The tail of a toy fish pivots on this part, which also turns a sliding plate's stroke into the swing. Heights are from the floor, plan positions from the pivot, x rearward and y to the right. Two fixed bearing blocks, each 1.8 mm thick with a 3.7 mm hole, face each other at z 38 and 58. The tail comes in two halves that close on the part from left and right; together they offer a square channel 3.76 mm across, and an opening toward the front from z 42.9 to 50.2. Through that opening comes the plate, at z 45.6 to 47.4, with a 3 mm slot at (−6.2, 6.8) in mid stroke that runs to the right and 20° forward; the plate passes 2.45 mm from the pivot. It pushes with up to 10 N at mid stroke, about 90 mN m, and swings the tail 17° at most. 200,000 a year, running without grease.

The tail must not slip on its pivot at 90 mN m, so the spindle is square where the halves clamp it. It is 3.76 mm across at the middle and tapers slightly to both ends for draft. Below the arm its corners are rounded to 2.2 mm radius, which leaves the passing plate 0.25 mm.

Round journals, 3.4 mm thick and 2.8 long, run in the blocks. The square part is 18.9 mm long in a 20 mm gap, so it turns freely, with 0.85 mm of end play: from midway it can rise 0.55 mm to the upper block and sink 0.3 mm, where the arm meets the plate before the square part has gone the 0.55 mm to the lower block. Nothing else carries the tail, so the arm slides on the plate, under no more than the tail's own weight.

The arm lies 0.3 mm above the plate, 4.6 mm wide and 2.2 thick, and fits under the top of the tail's opening. At 9.2 mm from the pivot a 2.8 mm pin points down through the slot and reaches 0.3 mm past the plate.

It is moulded in one piece of acetal, which runs dry. The mould parts at the arm's underside, so spindle, arm and pin all draw vertically.

The part in OpenSCAD (millimetres):

```openscad
// Tail crank.
// The tail's spindle, square where the tail's halves clamp it, with the arm that the link moves.

$fn = 96;

TAIL_NOTCH = [38, 58];  // faces of the lower and upper bearing blocks
TAIL_SHAFT = 3.6;
TAIL_END_GAP = 0.55;
JOURNAL_D = 3.4;  // round ends that run in the bearing blocks
LINK_Z = 45.6;
LINK_T = 1.8;
CRANK_ARM_Z = LINK_Z + LINK_T + 0.3;
CRANK_ARM = [4.6, 2.2];  // width, thickness
LINK_PIN_D = 2.8;
TAIL_LEVER = 9.2;
TAIL_LEVER_ANGLE = 48;
SPINDLE_R = 2.2;

DRAFT = 0.6;
CHAMFER = 0.3;
eps = 0.01;

low = TAIL_NOTCH[0] + TAIL_END_GAP;
high = TAIL_NOTCH[1] - TAIL_END_GAP;
half = TAIL_SHAFT / 2 + 0.08;
pin = TAIL_LEVER * [cos(180 - TAIL_LEVER_ANGLE), sin(180 - TAIL_LEVER_ANGLE)];

// A boss: d across at its foot, narrowing by the draft.
module post(d, length) {
    cylinder(r1 = d / 2, r2 = d / 2 - length * tan(DRAFT), h = length);
}

// A drafted square block, half the width to each side at its foot.
module rib(half, length) {
    linear_extrude(height = length, scale = 1 - length * tan(DRAFT) / half)
        square(2 * half, center = true);
}

// A round end with a chamfered tip; its foot sinks into the body by eps.
module journal(d, length) {
    r = d / 2;
    rotate_extrude()
        polygon([
            [0, -eps], [r, -eps], [r, length - CHAMFER],
            [r - CHAMFER, length], [0, length]
        ]);
}

module tail_crank() {
    translate([0, 0, CRANK_ARM_Z]) {
        // the link passes the rounded corners
        mirror([0, 0, 1])
            intersection() {
                rib(half, CRANK_ARM_Z - low);
                post(2 * SPINDLE_R, 12);
            }
        rib(half, high - CRANK_ARM_Z);

        linear_extrude(height = CRANK_ARM[1])
            hull() {
                circle(d = CRANK_ARM[0]);
                translate(pin) circle(d = CRANK_ARM[0]);
            }

        translate([pin[0], pin[1], 0])
            mirror([0, 0, 1])
                journal(LINK_PIN_D, 2.4);
    }

    translate([0, 0, low]) mirror([0, 0, 1]) journal(JOURNAL_D, 2.8);
    translate([0, 0, high]) journal(JOURNAL_D, 2.8);
}

tail_crank();
```
